An infrared range sensor looks through this window in the side of a small turning housing on a drone.

Origin: centre of the opening, on the inner face of the housing's wall; x along the wall, y up, z outward, in mm.
- The opening is 10 x 4.4 with 0.8 corner radii. The wall is 1.2 thick.
- The sensor's face lies at z −1.3. Its emitter and receiver are at x ±1.8.
- A floor plate lies below, with its top at y −2.3.
- The window goes in from inside and is glued. It must not be pushed out.
- It passes infrared but hides the sensor from view.
- It should not be scratched when the housing is laid on its side.
- 60,000 a year.

Polycarbonate comes in dark grades that pass infrared, and injection moulding forms the window and its flange in one piece.

The front part is 9.8 x 4.2 mm, 0.1 mm smaller all round than the opening, and enters it by only 0.5 mm. The face therefore lies 0.7 mm back in the 1.2 mm wall, where a table can't scratch it.

The face is flat, as the sensor needs only a plain window. Studs in front of the emitter and receiver would harm it unless they were true lenses. Cones 2.4 mm across and 0.4 mm high, with a flat top 1.2 mm across, focus nothing: the top passes light straight on, and the 34° flank bends it about 27° aside.

A flange behind the wall takes the glue and keeps the window from being pushed outward. It is 1.2 mm thick, which just fits before the sensor. It reaches past the opening at both ends and above, but not below, because the floor plate is there.

The model, in FreeCAD:

```python
"""Scanner window."""

import FreeCAD as App
import Part
from FreeCAD import Vector

SHELL = 1.2
PLAY = 0.1  # between mouldings that nest
SCAN_WINDOW = (10, 4.4, 17)  # width, height, middle


def slab(x0, x1, y0, y1, r, z0, z1, inset=0):
    """A rectangle with rounded corners, moved inward by inset, extruded straight from z0 to z1."""
    box = Part.makeBox(x1 - x0 - 2 * inset, y1 - y0 - 2 * inset, z1 - z0, Vector(x0 + inset, y0 + inset, z0))
    upright = [e for e in box.Edges if abs(e.tangentAt(e.FirstParameter).z) > 0.9]
    return box.makeFillet(r - inset, upright)


def make_scanner_window():
    """z = 0 is the inside of the hood's wall."""
    w, h, _ = SCAN_WINDOW
    pane = slab(-w / 2, w / 2, -h / 2, h / 2, 0.8, 0, 0.5, PLAY)
    flange = slab(-w / 2 - 1.2, w / 2 + 1.2, -h / 2 + PLAY, h / 2 + 0.8, 0.5, -SHELL, 0)
    return pane.fuse(flange).removeSplitter()


result = make_scanner_window()
Part.show(result)
```
